- The fixed journal on which a pool robot's wheel turns. 120,000 a year.
- Datum: the chassis's side wall, on the axle, outward (mm).
- Inside it: a moulded ABS cross on the wall, 29 across its arms, each 3.4 thick, 21.8 long, with slight draft. It must stop the journal from turning.
- Outside it: the wheel's hub, from 2 to 21.7, with a bore of 34.3 that narrows to 33.9.
- At the tip: a disc, 43 across, pulled inward by a screw in the cross. The wheel must stay free when that is tight.
- Load: 103 N across the axle, at 20 rpm.
- Water with fine sand, no grease.

ABS is a poor bearing, and the cross has no round surface anyway. A sleeve of acetal gives the wheel a smooth journal that can be replaced when sand has worn it.

It is 34 mm across and loses 0.4 mm toward the tip, like the hub's bore, so the play stays at 0.15 mm a side. Two crossed keyways, 3.6 mm wide, fit the arms with 0.1 mm a side and stop it from turning. The wall is 3.6 mm, and 2.4 mm behind a keyway.

The sleeve is 22 mm long, 0.2 mm more than the cross. The disc therefore clamps the sleeve and never the wheel. A flange, 40 mm across and 1.7 mm thick, keeps the hub 0.3 mm off and away from the chassis. Bore and keyways come from one core, so the mould needs no slides.

The part in CadQuery (millimetres):

```python
"""Wheel bush. The journal of a wheel, keyed to the chassis's cross."""

import cadquery as cq

DRAFT = 0.6
JOURNAL_D, JOURNAL_L, SPIGOT_KEY, SPIGOT_R = 34, 22, 3.4, 14.5

r = JOURNAL_D / 2
bush = (
    cq.Workplane("XZ")
    .polyline([(r - 3.6, 0), (r + 3, 0), (r + 3, 1.7), (r, 1.7), (r - 0.2, JOURNAL_L - 0.6), (r - 0.7, JOURNAL_L), (r - 3.85, JOURNAL_L)])
    .close()
    .revolve(360, (0, 0, 0), (0, 1, 0))
)

key = cq.Workplane("XY").rect(2 * SPIGOT_R + 0.2, SPIGOT_KEY + 0.2).extrude(JOURNAL_L, taper=DRAFT)
bush = bush.cut(key).cut(key.rotate((0, 0, 0), (0, 0, 1), 90))

result = bush
```
